The seal between a motor's flat pad and the plastic terminal box above it must keep out dust and splashed water to IP54. Take the middle of the box as the datum, with x along the motor. The pad is 45 mm wide at x = 30, narrows with its casting draft to 44.2 mm at its rear end, and runs from x = −17.5 to 37.5; the box ends at x = 33.5. Fixed feet hold the two surfaces 1.0 mm apart.

These pass through the gap: a 9.8 mm lead collar at (22.5, 0), an earth pillar in an 8.8 mm window at (−10, 12), and 7.5 mm screw feet at (23, 12) and (−10.5, −15). Two 3 mm feet stand at (−15, 19.5) and (29, −19.5). A pin hole in the pad at (−2.5, 0) must be covered. The motor runs warm. Yearly need is 6,000.

With the gap fixed at 1.0 mm, a 1.5 mm sheet is squeezed by a third. Closed-cell sponge does this under the light pull of small screws and does not soak up water. A steel-rule die is cheap and cuts the whole outline in one stroke.

I make it a full sheet, 49 × 44 mm, and not a narrow frame. It then surrounds every opening separately and covers the pin hole without extra work. It stays inside the pad's sides, by 0.5 mm at the wide end and just under 0.1 mm at the rear end, and 2 mm inside the end of the box.

The holes are 0.2 to 0.6 mm larger than the collar, window and feet, so the sponge does not ride up on a foot and hold the box off its stops. At the two small feet the corners are cut away on a 6 mm radius, which avoids thin slivers of sponge at the edge.

CAD program (CadQuery, mm):

```python
"""Base gasket."""

import cadquery as cq

PAD_W, PAD_END = 45, 55
LEAD_HOLE_D, LEAD_HOLE_AT = 10, 15
BOX_L = 67
BOX_SETBACK = 4
BOX_X = -BOX_SETBACK - BOX_L / 2
GASKET_T = 1.5
FOOT_D = 3
SCREW_FOOT_D = 7.5
COLLAR_AT = (-LEAD_HOLE_AT - BOX_X, 0)
BASE_SCREWS, EARTH_AT, EARTH_WINDOW = ((23, 12), (-10.5, -15)), (-10, 12), 8.8

rear, front = -PAD_END - BOX_X, BOX_L / 2 - 2
gasket = (
    cq.Workplane("XY")
    .moveTo((rear + front) / 2, 0)
    .rect(front - rear, PAD_W - 1)
    .extrude(GASKET_T)
    .edges("|Z")
    .fillet(2)
)

cutouts = (
    ([COLLAR_AT], LEAD_HOLE_D / 2 + 0.2),
    ([EARTH_AT], EARTH_WINDOW / 2 + 0.1),
    (BASE_SCREWS, SCREW_FOOT_D / 2 + 0.1),
    ([(rear, PAD_W / 2), (front, -PAD_W / 2)], 2 * FOOT_D),
)
for points, radius in cutouts:
    gasket = gasket.cut(
        cq.Workplane("XY").pushPoints(points).circle(radius).extrude(GASKET_T)
    )

result = gasket
```
